Design the soft pad under a curved plastic plate that holds a patient's foot in a boot. One goes in each machine, 2,000 a year.

Take the plate's middle as datum, x along the foot. Its underside has a 43 mm radius over 40° to each side, followed by 18 mm flat wings. The plate is 106 mm long with rounded corners. Two straps, 1 mm thick and 38 mm wide, pass beneath it at x = -30 and +16. Each runs under a bridge 14 mm wide on the crest and comes up through a slot on either side, 6 mm wide and 40 mm long.

The straps must slide freely when they are pulled out for washing, and must not press on the instep. The pull is about 60 N. The pad touches skin, so it has to wipe clean between patients.

The straps under the crest decide this pad. A plain sheet would pinch them against the plate and pass their edges on to the foot. I cut one window, 86 mm long and about 25 mm wide, under both bridges and the four slots. The foam round it is 4 mm thick and the strap 1 mm, so the strap lies sunk in the window.

The window runs from x = -50 to +36, as far as the slots do, so that the straps slide freely. One that stops at -49 and +35, level with their outer edges, is 1 mm too short at each end: the slots let a strap wander on to the foam, where it drags.

The foam is closed-cell, so it wipes clean. It is cut flat on a steel-rule die and bends by hand to the plate's curve when it is glued in, so no mould is needed.

The pad is 108 mm long, 1 mm past the plate at each end, which keeps the plastic edges off the skin. It follows the plate's wings and rounded corners. At the end nearest a strap, 4 mm of foam closes the window.

CAD program (FreeCAD, mm):

```python
"""Instep liner."""

import math
import FreeCAD as App
import Part
from FreeCAD import Vector

LINER_T = 4
PAD_T = 2
BRIDGE_W = 14
BRIDGE_SLOT = 6
BOOT_STRAP_W = 38
SLOT_SPARE = 1  # the plate's slots run this far past a strap at each end
BOOT_STRAP_XS = (78, 124)
INSTEP_X = 108
INSTEP_L = 106
INSTEP_R = 45
INSTEP_ANGLE = 40
INSTEP_WING = 18


def sin(degrees):
    return math.sin(math.radians(degrees))


def cos(degrees):
    return math.cos(math.radians(degrees))


def arch(length, radius, angle, wing, t, sink):
    """A curved plate with two flat wings and round corners. radius is that of the face that lies on z = 0, sink above the plate."""
    over = radius - sink
    under = over - t

    def bend(r, turn):
        return Vector(-length / 2, r * sin(turn), r * cos(turn) - radius)

    def tip(r, side):
        return bend(r, side * angle) + Vector(0, side * wing * cos(angle), -wing * sin(angle))

    section = Part.Wire([
        Part.LineSegment(tip(under, -1), bend(under, -angle)).toShape(),
        Part.Arc(bend(under, -angle), bend(under, 0), bend(under, angle)).toShape(),
        Part.LineSegment(bend(under, angle), tip(under, 1)).toShape(),
        Part.LineSegment(tip(under, 1), tip(over, 1)).toShape(),
        Part.LineSegment(tip(over, 1), bend(over, angle)).toShape(),
        Part.Arc(bend(over, angle), bend(over, 0), bend(over, -angle)).toShape(),
        Part.LineSegment(bend(over, -angle), tip(over, -1)).toShape(),
        Part.LineSegment(tip(over, -1), tip(under, -1)).toShape(),
    ])
    plate = Part.Face(section).extrude(Vector(length, 0, 0))
    corners = [edge for edge in plate.Edges if abs(edge.Length - t) < 0.01 and abs(edge.CenterOfMass.y) > radius * sin(angle) + wing / 3]
    return plate.makeFillet(wing - 2, corners)


def fan(length, radius, angle):
    """Cuts a slot square through a sheet that is arched about the x axis, angle to each side of its crest."""
    x = -length / 2
    half_width = 2 * radius * sin(angle) / cos(angle)
    wedge = Part.makePolygon([
        Vector(x, 0, 0),
        Vector(x, half_width, 2 * radius),
        Vector(x, -half_width, 2 * radius),
        Vector(x, 0, 0),
    ])
    return Part.Face(wedge).extrude(Vector(length, 0, 0))


def bridge_window(radius, start, end):
    """Cuts the liner away under bridges and slots."""
    window = fan(end - start, radius, math.degrees((BRIDGE_W / 2 + BRIDGE_SLOT) / radius))
    return window.translated(Vector((start + end) / 2, 0, -radius))


INSTEP_STRAP_XS = [x - INSTEP_X for x in BOOT_STRAP_XS]

liner = arch(INSTEP_L + 2, INSTEP_R, INSTEP_ANGLE, INSTEP_WING, LINER_T, PAD_T)
liner = liner.cut(bridge_window(INSTEP_R, INSTEP_STRAP_XS[0] - BOOT_STRAP_W / 2 - SLOT_SPARE, INSTEP_STRAP_XS[1] + BOOT_STRAP_W / 2 + SLOT_SPARE))

result = liner
Part.show(result)
```
